Each robot wrist has an oil-filled gear pocket on either side, and each pocket needs a cover through which the oil can be filled and drained: 600 a year. The housing offers a flat face round a 196 mm pocket, inside a 233 mm recess, with 13 M6 threads on a 214 mm circle spaced for 14, the place toward the forearm being left out. Measured outward from that face, a 192 mm gear ends 10 mm below it, but a screw head 13 mm across turns in the middle and reaches 6 mm above it; release spray and dust strike the outside.

A flat lid would foul the screw head in the middle, so the cover is a shallow dome. It is round and lightly loaded, and is turned from a sawn disc of aluminium, then drilled and painted.

The inside rises as a cone to a flat 7 mm above the face, which clears the screw head by 1 mm. The outside follows it, so the wall stays about 6 mm thick.

The flange is 232 mm across and 6 mm thick, and takes the 13 screws. Flange sealant between it and the housing's face holds the oil. A spigot of 192 mm, 2 mm long, leads the cover into the pocket with room to spare.

The middle is 8 mm thick, enough thread for an M12 × 1.5 taper plug. That hole sits 38 mm off centre, clear of the screw head. Turning the forearm brings it up for filling and down for draining.

CAD program (CadQuery, mm):

```python
"""Wrist cover. z runs outward from the wrist's centre, so the housing's face lies at z = 101; x points toward the forearm."""

import math
import cadquery as cq

CLEAR = {3: 3.4, 4: 4.5, 5: 5.5, 6: 6.6, 8: 9, 10: 11, 12: 13.5, 16: 17.5, 20: 24}
EDGE = 0.5


def polar(r, angle, about=(0, 0)):
    return about[0] + r * math.cos(math.radians(angle)), about[1] + r * math.sin(math.radians(angle))


def ring(pcd, count, first=0, about=(0, 0)):
    return [polar(pcd / 2, first + 360 * k / count, about) for k in range(count)]


WRIST_R = 116
WRIST_HALF = 101
WRIST_POCKET = 98
WRIST_COVER_SCREWS = ring(214, 14)
WRIST_COVER = [  # corners (radius, z) of the section, with the square outer edges chamfered
    (WRIST_POCKET - 2 - EDGE, WRIST_HALF - 2),
    (WRIST_POCKET - 2, WRIST_HALF - 2 + EDGE),
    (WRIST_POCKET - 2, WRIST_HALF),
    (WRIST_R - EDGE, WRIST_HALF),
    (WRIST_R, WRIST_HALF + EDGE),
    (WRIST_R, WRIST_HALF + 6 - EDGE),
    (WRIST_R - EDGE, WRIST_HALF + 6),
    (96, WRIST_HALF + 6),
    (56, WRIST_HALF + 13),
    (54, WRIST_HALF + 13),
    (54, WRIST_HALF + 15 - EDGE),
    (54 - EDGE, WRIST_HALF + 15),
    (0, WRIST_HALF + 15),
    (0, WRIST_HALF + 7),
    (50, WRIST_HALF + 7),
    (92, WRIST_HALF + 1),
    (92, WRIST_HALF - 2 + EDGE),
    (92 + EDGE, WRIST_HALF - 2),
]
WRIST_PLUG = (-38, 0)  # flush; turning the forearm brings it up to fill the wrist and down to drain it


def make_wrist_cover():
    return (
        cq.Workplane("XZ")
        .polyline(WRIST_COVER)
        .close()
        .revolve(360, (0, 0), (0, 1))
        # screw holes
        .copyWorkplane(cq.Workplane("XY", origin=(0, 0, WRIST_HALF + 6)))
        .pushPoints(WRIST_COVER_SCREWS[1:])
        .hole(CLEAR[6], 7)
        # plug
        .copyWorkplane(cq.Workplane("XY", origin=(0, 0, WRIST_HALF + 15)))
        .pushPoints([WRIST_PLUG])
        .hole(12, 12)
    )


result = make_wrist_cover()
```
